Behind one edge of a toy robot's upright leg, a brace must stop the leg from leaning back or forward on its base. Take as datum the point on the base's top under an M3 screw, which holds a 13 mm wide ankle lug against the brace 8.5 mm up. The leg's rear face is 8 mm in front of the datum and has a notch 3 mm deep, from 13.9 to 26.1 mm up. The 3 mm base has a slot 3.2 mm wide, from 0.9 to 9.1 mm behind the datum. A push of 0.8 N, 86 mm above the base, tips even the heaviest toy over, so the leg sees no more than that on a free-standing toy. Make 2,000 a year.

The worst moment is 0.8 × 86 = 69 N mm. A 3 mm plywood plate standing at right angles to the leg is stiff in just that direction, and laser cutting gives it tabs for both neighbours.

A 12 × 3 mm tab enters the leg and an 8 × 3 mm tab the base; both are glued. If the gusset took the whole moment, the upper tab, 20 mm up, would carry 69/20 = 3.4 N.

The plate stands on a foot 21 mm long and follows the leg up to 33 mm. Its rear edge slopes forward from 13 mm up, since the moment falls towards the top. The lug's screw has a 3.3 mm hole, with nearly 7 mm of wood below it.

CAD program (CadQuery, mm):

```python
"""Gusset. Braces the wide leg from behind, and takes the left ankle lug.

Drawn lying flat: from the datum, x runs to the rear and y up; z is the plate's thickness.
"""

import cadquery as cq

PLY = 3
M3_HOLE = 3.3
BASE_TOP = 18
LEG_FRONT = -17
LEG_BACK = LEG_FRONT + 3 * PLY
GUSSET_TAB, GUSSET_FOOT = (14, 26), (1, 9)  # its tabs into leg and base
TRUNNION_D = 4
ANKLE_Z = BASE_TOP + TRUNNION_D / 2
LUG_SCREW_UP = 6.5

plate = (
    cq.Workplane("XY")
    .polyline([(LEG_BACK, 0), (13, 0), (13, 13), (-2, 33), (LEG_BACK, 33)])
    .close()
    .extrude(PLY)
    .edges(cq.selectors.NearestToPointSelector((13, 13, PLY / 2)))
    .fillet(5)
    .edges(cq.selectors.NearestToPointSelector((-2, 33, PLY / 2)))
    .fillet(4)
)

leg_tab = (
    cq.Workplane("XY")
    .center(LEG_BACK - PLY / 2, sum(GUSSET_TAB) / 2)
    .rect(PLY, GUSSET_TAB[1] - GUSSET_TAB[0])
    .extrude(PLY)
)
foot_tab = (
    cq.Workplane("XY")
    .center(sum(GUSSET_FOOT) / 2, -PLY / 2)
    .rect(GUSSET_FOOT[1] - GUSSET_FOOT[0], PLY)
    .extrude(PLY)
)
lug_screw = (
    cq.Workplane("XY")
    .center(0, ANKLE_Z + LUG_SCREW_UP - BASE_TOP)
    .circle(M3_HOLE / 2)
    .extrude(PLY)
)

gusset = plate.union(leg_tab).union(foot_tab).cut(lug_screw)

result = gusset
```
